Between two robot decks 53 mm apart, this bracket holds an upright infrared ranger that looks outward, and it also carries the lower deck. Take x outward from its centreline, y along it from one end, z up from the lower deck. Both decks have 3.6 mm holes at (0,7) for an M3 screw and at (−3,34) for a 2.9 mm tapping screw. The ranger's centre is at y 27, z 26.5. Its body is 29.5 high, 13 wide and 6.3 deep behind the lens housing, 12.5 deep with it, its ears are 44.5 overall and 7.5 wide with holes 37 apart, and its plug, 10 high, leaves toward +y. In the rear position a skid lifts the lower deck with up to 20 N, 16.5 mm outside the centreline at y 19.5. Bracket and ranger together may reach 20 mm outward. Two a year are needed, for indoor use.

I print this in ABS, because one piece can then be spacer, sensor pocket and nut holder. The block is 19 mm wide, 39 mm long and 53 mm high. It is cut back at one end to a channel with 5 mm flanges, so that M3 nuts can be slipped in by hand. Pockets 1.2 mm deep stop them turning. At the other end, 2.3 mm pilots take the tapping screws, so two screws at each deck stop the bracket twisting.

The ranger lies in a pocket 6.4 mm deep, which takes its body and leaves the lens housing standing out by about 6 mm. Two pilots 37 mm apart hold the ears, and a notch runs out to the end face for the plug.

It prints on its side with the pocket upward. The layers then run the full height, so the flanges don't peel when the screws pull. Behind the pocket 12.6 mm remains, with its middle 19.7 mm inward of the skid and 7.5 mm from it along y: 20 x 19.7/635 + 20 x 7.5/1210 + 20/302 = 0.8 MPa.

The model, in CadQuery:

```python
"""Right sensor bracket."""

import math

import cadquery as cq

DECK_T = 5
LOWER_Z = 55
MIDDLE_Z = 113
LOWER_FACE = LOWER_Z + DECK_T
M3_CLEAR = 3.4
TAPPING_PILOT = 2.3
NUT_POCKET, NUT_GRIP = 1.2, 5.45  # nuts are pushed into hexagon pockets in the printed pieces
BRACKET_W, BRACKET_L, BRACKET_H, BRACKET_FLANGE, BRACKET_WEB = 19, 39, MIDDLE_Z - LOWER_FACE, 5, 15
BRACKET_SCREW_Y = 7
BRACKET_PIN = (3, 34)
RANGER_POCKET = 6.4
PILOT_DEPTH = 9.5
RANGER_L = 29.5
RANGER_W = 13
RANGER_EARS = 44.5
RANGER_HOLES = 37
RANGER_Y = 27

side = 1

floor = cq.Plane(
    origin=(side * (BRACKET_W / 2 - RANGER_POCKET), RANGER_Y, BRACKET_H / 2),
    xDir=(0, 0, 1),
    normal=(side, 0, 0),
)

section = (
    cq.Workplane("XY")
    .box(BRACKET_W, BRACKET_WEB, BRACKET_H - 2 * BRACKET_FLANGE, centered=(True, False, False))
    .translate((0, 0, BRACKET_FLANGE))
    .edges("|X and >Y")
    .fillet(2)
)
bracket = cq.Workplane("XY").box(BRACKET_W, BRACKET_L, BRACKET_H, centered=(True, False, False)).cut(section)

ranger = (
    cq.Workplane(floor)
    .rect(RANGER_L + 0.8, RANGER_W + 0.8)
    .extrude(RANGER_POCKET)
    .union(cq.Workplane(floor).slot2D(RANGER_EARS + 0.8, 8.3).extrude(RANGER_POCKET))
    .union(cq.Workplane(floor).center(0, -(RANGER_W + 2) / 2).rect(11, RANGER_W + 2).extrude(RANGER_POCKET))
)
ranger_pilots = (
    cq.Workplane(floor)
    .rarray(RANGER_HOLES, 1, 2, 1)
    .circle(TAPPING_PILOT / 2)
    .extrude(-PILOT_DEPTH)
)
bracket = bracket.cut(ranger).cut(ranger_pilots)

nuts = (
    cq.Workplane("XY", origin=(0, BRACKET_SCREW_Y, BRACKET_H / 2))
    .polygon(6, NUT_GRIP / math.cos(math.pi / 6))
    .extrude(BRACKET_H / 2 - BRACKET_FLANGE + NUT_POCKET, both=True)
)
screw = cq.Workplane("XY").center(0, BRACKET_SCREW_Y).circle(M3_CLEAR / 2).extrude(BRACKET_H)
bracket = bracket.cut(nuts).cut(screw)

pin = (
    cq.Workplane("XY")
    .center(-side * BRACKET_PIN[0], BRACKET_PIN[1])
    .circle(TAPPING_PILOT / 2)
    .extrude(PILOT_DEPTH)
)
bracket = bracket.cut(pin).cut(pin.translate((0, 0, BRACKET_H - PILOT_DEPTH)))

result = bracket
```
